At the belt end of a grinding machine's work spindle, one nut has to clamp the pulley and, through it, a stack of spacers and bearing rings. From the pulley's outer face, the spindle's M35 x 1.5 thread runs from 2 to 22 mm and ends there in a face on which a 38 mm vacuum adaptor must seat; the pulley's 35 mm bore has a keyway that reaches out to radius 21.4. The spindle turns at 82 to 282 rpm, the wheel's push of 220 N goes into a shoulder at the other end, so the nut carries only its own clamping force, and 20 machines a year need one each.

The clamping face must be square to the thread, or the nut would bend the spindle as it tightens. Both are therefore cut in one chucking, from C45 bar.

The nut is 21 mm long. It ends 1 mm short of the spindle's face, so the adaptor seats on the spindle and not on the nut, and 19 mm of thread engage.

A flange 58 mm across and 6 mm thick bears on the pulley. Inside its 1 mm chamfer it reaches 6.6 mm beyond the keyway, so it has an unbroken ring to press on.

Behind the flange the nut is 52 mm across, with two flats 46 mm apart and 8 mm wide for an open spanner. The last 7 mm are turned down to 46 mm. Thread adhesive keeps the nut from working loose, so it needs no locking slot or screw.

The model, in OpenSCAD:

```openscad
// Work nut.

$fn = 180;

eps = 0.01;
bore = 35;
edge = 1;          // chamfer at both ends
shoulder = 0.5;    // chamfer at the shoulders and in the bore
across = 46;       // across the flats

// Diameters along z, with their edges broken
module turned() {
    rotate_extrude()
        polygon([
            [58 / 2 - edge, 0],
            [58 / 2, edge],
            [58 / 2, 6 - shoulder],
            [58 / 2 - shoulder, 6],
            [52 / 2, 6],
            [52 / 2, 14 - shoulder],
            [52 / 2 - shoulder, 14],
            [46 / 2, 14],
            [46 / 2, 21 - edge],
            [46 / 2 - edge, 21],
            [bore / 2 + shoulder, 21],
            [bore / 2, 21 - shoulder],
            [bore / 2, shoulder],
            [bore / 2 + shoulder, 0]
        ]);
}

module flats(across, span) {
    for (side = [0, 1])
        mirror([0, side, 0])
            translate([-60, across / 2, span[0]])
                cube([120, 60, span[1] - span[0] + eps]);
}

difference() {
    turned();
    flats(across, [6, 14]);
}
```
